Background: a robot's upright axis must turn 180° each way and then stop, even if its control fails. A swinging stop hangs under the turning frame, and a fixed lug on the base pushes it aside.

Requirements, measured from the pivot's centre:
- The pivot is a hardened 16 mm pin, 70 mm long, lying level and pointing at the robot's axis, 178 mm away. It turns in a slot in the frame.
- The lug's top is 70 mm below; its flanks lean about 29°. Ribs on the base pass 99 mm below.
- Two elastic buffers, from 16 to 78 mm above, stop the swing at 25° each way. Their faces are cut to suit the part.
- The pocket's roof is 80 mm above. The opening below is 42 mm wide along the pivot.
- The drive's peak is 2,450 N m, and the axis turns at up to 175° a second.
- 400 a year, in a dusty shop.

The part is a two-armed lever: the lug pushes the lower end and a buffer holds the upper one. A plain round bar does this in both directions, so I turn it from quenched and tempered 42CrMo4 and zinc-plate it.

It is 40 mm across, which leaves 1 mm each side in the 42 mm opening. It reaches 88 mm down, so it overlaps the lug by 18 mm and clears the ribs by at least 9, even as it swings. It reaches 74 mm up; on its way to 25°, its top corner rises to 76.4 mm, under the roof at 80.

The weakest section is at the pivot hole. The torque gives 2,450 / 0.178 = 13.8 kN, and on the leaning flank that becomes about 1.36 kN m at the pivot. Less the 16 mm hole, the section has 5.6 cm³, so the stress is about 240 MPa, roughly a third of yield.

That is the drive's push alone; an arm that arrives at full speed hits far harder. Stretched out, I put it at roughly 150 kg m², which at 175° a second brings 700 J. If the control has failed, the drive may still be pushing too: if the buffers let the bar swing another 15°, its 1.36 kN m adds about 360 J. With an evenly rising force, the moment then peaks at about 8.1 kN m, or 1,440 MPa by the same sum, far past the yield of about 750. The whole section gives way at about 6.2 kN m, so the bar as drawn can't be trusted to stop the arm.

It must become a 40 mm square bar of the same steel, with the same length and hole. Seen along the pivot its outline is the same, so it swings and clears as before. Its section gives way only at about 8.7 kN m, even with the lower yield of 650 MPa for that size, so it should stop the arm, but it may come out bent. It must be replaced after such a crash, and the robot's manual must say so. The margin is thin and rests on my estimates of the arm and the buffers, so a crash at full speed and load, with the drive still pushing, must confirm it before the series is made.

The hole is reamed so that the pivot presses in. Both ends have 1 mm chamfers.

The model, in CadQuery:

```python
"""Stop pin."""

import cadquery as cq

STOP_PIN_D = 40
STOP_PIVOT, STOP_TAIL = 16, 74  # the pivot is m6, and the ends of its slot keep it in the pin

piece = (
    cq.Workplane("XY", origin=(0, 0, -88))
    .circle(STOP_PIN_D / 2)
    .extrude(88 + STOP_TAIL)
    .faces("<Z or >Z")
    .edges()
    .chamfer(1)
)

# pivot hole
hole = cq.Workplane("YZ").circle(STOP_PIVOT / 2).extrude(STOP_PIN_D, both=True)

result = piece.cut(hole)
```
